- What it does: passes the pull of a motor shaft's end screw to the hub of a gear's wave generator.
- The hub's end face is the datum. Its bore is 14 mm with a 0.3 mm chamfer; the face reaches out to 23 mm diameter. The shaft ends 0.5 mm below it. The hub's keyway, 5 mm wide, runs out through this face and reaches 9.3 mm from the axis.
- The screw is an M5 of class 12.9 with an 8.5 mm head, tightened to 10.7 kN.
- Other screw heads turn past 4.5 mm in front of the datum, so the washer must stay below them.
- It runs in grease at 3,000 rpm.
- Quantity: 3,000 a year.

The screw head is smaller than the hub's bore, so this washer is a bridge and bending sets its thickness. The head presses at a mean radius of 3.5 mm and the hub supports from 7.3 mm. The moment on the ring's section is 10.7 kN × 3.8 mm / 2π = 6.5 N m. Over the keyway the washer has next to no support: the ninth of the load that falls there, 1.2 kN, crosses to the keyway's edges and adds about 1.2 kN × 5 mm / 8 = 0.7 N m. The section there must carry 7.2 N m.

In C45, with a yield of about 305 MPa in bar of this size, a section 7.25 mm wide and 4 mm thick gives way at 305 × 4² / 4 × 7.25 = 8.8 N m. At 3 mm it would be 5.0 N m, and the washer would dish and lose the preload. Four millimetres still leaves 0.5 mm to the passing screw heads.

The outside is 20 mm, well onto the hub's face, and the hole is 5.5 mm. It is turned and drilled from bar, parted off and faced, with its outer edges broken by 0.3 mm.

The part in build123d (millimetres):

```python
"""End washer."""

import math
from build123d import *

EDGE = 0.3
CLEAR = {2.5: 2.9, 3: 3.4, 4: 4.5, 5: 5.5, 6: 6.6, 8: 9}
WASHER_D, WASHER_T = 20, 4  # it bridges the hub's bore under the end screw's preload


def tan(degrees):
    return math.tan(math.radians(degrees))


WASHER_OUTSIDE = [(WASHER_D / 2, 0, EDGE), (WASHER_D / 2, WASHER_T, EDGE)]


def eased(points):
    """A closed outline with its corners chamfered or rounded: (r, z, radius of the arc that ends there, + turning left, or 0)."""
    path = []
    for before, (r, z, *size), after in zip(points[-1:] + points[:-1], points, points[1:] + points[:1]):
        if not size:
            path.append((r, z, 0))
            continue
        corner = Vector(r, z)
        back, on = (Vector(*before[:2]) - corner).normalized(), (Vector(*after[:2]) - corner).normalized()
        leg = size[0] if size[0] > 0 else -size[0] / tan(back.get_angle(on) / 2)
        start, end = corner + back * leg, corner + on * leg
        path += [(start.X, start.Y, 0), (end.X, end.Y, math.copysign(min(size[0], 0), on.cross(back).Z))]
    return path


def section(points, plane=Plane.XZ):
    """A sketch through such corners: half of a round piece, unless another plane is named."""
    path = eased(list(points))
    with BuildSketch(plane) as half:
        with BuildLine():
            for (*start, _), (*end, radius) in zip(path[-1:] + path[:-1], path):
                if math.dist(start, end) > 1e-6:
                    RadiusArc(tuple(start), tuple(end), -radius) if radius else Line(tuple(start), tuple(end))
        make_face()
    return half.sketch


with BuildPart() as washer:
    revolve(section([(0, 0), *WASHER_OUTSIDE, (0, WASHER_T)]), Axis.Z)
    Hole(CLEAR[5] / 2)

result = washer.part
```
